A drone's flight controller needs the lower half of its housing, which is stuck to a flat deck by a 28 x 32 mm piece of foam tape and holds the circuit board 5 mm above that tape. The board measures 29.4 x 42 x 1.6 mm, with 2.4 mm holes at x ±12.2 and y ±10.5 mm from its centre; over them the upper half of the housing, 33 x 46 mm at its rim with 3.4 mm corners, has bosses that rest on the board, with blind pilot holes for 2.2 mm tapping screws. Its rim then ends 0.25 mm above the board's underside. Soldered pin tails stand 1.4 mm out of that underside, the nearest 3.4 mm from a screw's axis. A plug of about 8 x 3 mm comes in from the left, right under the board; loads are light, the air is dry, and 4,000 a year are wanted.

A shallow tray in PC-ABS does this, injection moulded with 1.5 mm walls and 1 degree of draft. Its outline matches the upper half at 33 x 46 mm.

Four bosses of about 4.5 mm rise 5 mm to carry the board. The screws come from below through 2.4 mm holes, pass through the board and bite in the upper half, so that one set of screws clamps all three; the tray's rim is level with its bosses, 0.25 mm short of the upper half's, and takes none of the pull. Their heads must not stand proud, or the foam tape wouldn't lie flat. Each sits in a recess 4.5 mm wide and 2 mm deep, deeper than the 1.8 mm head, and the boss is thicker round it, up to a height of 3.3 mm, which stays 0.3 mm below the pin tails.

The plug enters through a notch 8.8 mm wide at the rim and 3.2 mm high in the left wall. It is open at the rim, so the mould's core forms it and no slide is needed. Its flanks lean 3 degrees, which leaves 8.49 mm at the lower edge of a 3 mm plug, so one of 8 mm has 0.24 mm a side, and the board can shift 0.2 mm on its screws. A notch 8.4 mm wide at the rim would leave the plug only 0.04 mm a side.

CAD program (CadQuery, mm):

```python
"""Case base."""

import math
import cadquery as cq

DRAFT = 1
CASE, CASE_WALL, CASE_SPLIT, CASE_CORNER = (33, 46, 18), 1.5, 5, 3.4
CASE_SCREWS, CASE_SCREW_HOLE, CASE_BOSS_D, CASE_SEAT_Z = (24.4, 21), 2.4, 4.4, 2


def rounded_block(width, length, corner, height, edge):
    """A drafted block with rounded corners and a rounded top edge."""
    profile = cq.Sketch().rect(width, length).vertices().fillet(corner)
    return (
        cq.Workplane("XY")
        .placeSketch(profile)
        .extrude(height, taper=DRAFT)
        .faces(">Z")
        .edges()
        .fillet(edge)
    )


def case_half(depth):
    """A tray, open at z = 0 and closed at z = depth."""
    outside = rounded_block(CASE[0], CASE[1], CASE_CORNER, depth, 0.5)
    inside = rounded_block(
        CASE[0] - 2 * CASE_WALL,
        CASE[1] - 2 * CASE_WALL,
        CASE_CORNER - CASE_WALL,
        depth - CASE_WALL,
        0.6,
    )
    return outside.cut(inside)


def base_window():
    """The notch for the plug, under the board"""
    width, height = 8.8, 3.2
    top = width / 2
    bottom = top - height / math.tan(math.radians(87))
    return (
        cq.Workplane("YZ")
        .polyline([
            (-top, CASE_SPLIT),
            (-bottom, CASE_SPLIT - height),
            (bottom, CASE_SPLIT - height),
            (top, CASE_SPLIT),
        ])
        .close()
        .extrude(-CASE[0] / 2)
    )


def screw_cones(bottom_radius, top_radius, height):
    """A cone standing on z = 0 at each screw."""
    cone = cq.Solid.makeCone(bottom_radius, top_radius, height)
    return (
        cq.Workplane("XY")
        .rarray(*CASE_SCREWS, 2, 2)
        .eachpoint(lambda loc: cone.moved(loc))
    )


def make_case_base():
    base = (
        case_half(CASE_SPLIT)
        .rotate((0, 0, 0), (1, 0, 0), 180)
        .translate((0, 0, CASE_SPLIT))
        .cut(base_window())
        .union(screw_cones(3.3, 3.2, CASE_SEAT_Z + 1.3))
        .union(screw_cones(CASE_BOSS_D / 2 + 0.1, CASE_BOSS_D / 2, CASE_SPLIT))
    )
    seats = cq.Workplane("XY").rarray(*CASE_SCREWS, 2, 2).circle(2.25).extrude(CASE_SEAT_Z)
    holes = (
        cq.Workplane("XY")
        .rarray(*CASE_SCREWS, 2, 2)
        .circle(CASE_SCREW_HOLE / 2)
        .extrude(CASE_SPLIT)
    )
    return base.cut(seats).cut(holes)


result = make_case_base()
```
